Design the gear that takes power from a small brushed motor into a planetary stage. It sits on a plain 1.00 mm steel shaft that ends 4.7 mm from the motor's front face; the motor's boss rises 0.7 mm from that face. Three planets of 18 teeth, module 0.2, pressure angle 25 degrees, run round it with their centres 3.0 mm from the axis and their faces from 3.4 to 4.9 mm. On the way the gear passes through a washer of 3.7 mm bore. It turns at up to 13,000 rpm in grease and must carry 1.75 N mm. Yearly need: 20,000.

A centre distance of 3.0 mm less the planet's pitch radius of 1.8 leaves 1.2 mm, so the pinion has 12 teeth. At 25 degrees they are not undercut, since the limit is 11.2.

Between the tooth roots and the shaft only 0.45 mm of wall is left. A plastic hub that thin would relax its grip, so the pinion is brass. Drawn pinion rod already has the teeth, so each piece is only chamfered, drilled, parted and sized.

The bore is 0.985 mm, a press fit. Even 20 MPa of contact pressure over 3 mm of length holds 20 × 9.4 × 0.1 × 0.5 = 9.4 N mm, five times the load. About 1.3 mm of the 3 mm length meshes; the rest is there for grip, and still ends 1 mm clear of the motor's boss. Both ends of the teeth are chamfered 0.2 mm, so the planets find their way into mesh.

CAD program (CadQuery, mm):

```python
"""Sun pinion. Its end toward the motor lies on z = 0, which is 1.7 mm from the motor's front face."""

from math import acos, cos, pi, radians, sin, tan
import cadquery as cq

MODULE, PRESSURE_ANGLE, BACKLASH, ROOT_CLEARANCE, TOOTH_LEAD = 0.2, 25, 0.04, 0.06, 0.2
SUN_TEETH = 12
SUN_TIP_D = MODULE * (SUN_TEETH + 2)
PINION_L, PINION_BORE = 3, 0.985


def polar(r, angle):
    return r * cos(radians(angle)), r * sin(radians(angle))


def gear_outline(teeth, foot_d, tip_d, thinning, phase=0, root_depth=ROOT_CLEARANCE):
    """Involute teeth with rounded roots, the first at the angle phase."""
    alpha, pitch_r = radians(PRESSURE_ANGLE), MODULE * teeth / 2
    base_r, foot_r, tip_r = pitch_r * cos(alpha), foot_d / 2, tip_d / 2
    start_r = max(base_r, foot_r)

    def half_angle(r):
        roll = acos(min(base_r / r, 1))
        on_pitch = (pi / 2 - thinning / MODULE) / teeth
        return (on_pitch + tan(alpha) - alpha - tan(roll) + roll) * 180 / pi

    def flank(r, middle, side):
        return polar(r, middle + side * half_angle(r))

    middle_r = (start_r + tip_r) / 2
    step, foot = 360 / teeth, half_angle(foot_r)
    outline = cq.Workplane("XY").moveTo(*polar(foot_r, phase - foot))
    for middle in (phase + k * step for k in range(teeth)):
        if foot_r < base_r:
            outline = outline.lineTo(*flank(base_r, middle, -1))
        outline = (
            outline
            .threePointArc(flank(middle_r, middle, -1), flank(tip_r, middle, -1))
            .lineTo(*flank(tip_r, middle, 1))
            .threePointArc(flank(middle_r, middle, 1), flank(start_r, middle, 1))
        )
        if foot_r < base_r:
            outline = outline.lineTo(*polar(foot_r, middle + foot))
        outline = outline.threePointArc(
            polar(foot_r - root_depth, middle + step / 2), polar(foot_r, middle + step - foot)
        )
    return outline.close()


def sun_outline():
    return gear_outline(SUN_TEETH, SUN_TIP_D - 4 * MODULE, SUN_TIP_D, BACKLASH / 2)


def gear_blank(tip_d, length):
    """The turned blank that chamfers both ends of a gear's teeth, so that they find their way into mesh."""
    r = tip_d / 2
    return (
        cq.Workplane("XZ")
        .polyline([
            (0, 0),
            (r - TOOTH_LEAD, 0),
            (r + TOOTH_LEAD, 2 * TOOTH_LEAD),
            (r + TOOTH_LEAD, length - 2 * TOOTH_LEAD),
            (r - TOOTH_LEAD, length),
            (0, length),
        ])
        .close()
        .revolve(360, (0, 0, 0), (0, 1, 0))
    )


result = (
    sun_outline()
    .extrude(PINION_L)
    .intersect(gear_blank(SUN_TIP_D, PINION_L))
    .cut(cq.Workplane("XY").circle(PINION_BORE / 2).extrude(PINION_L))
)
```
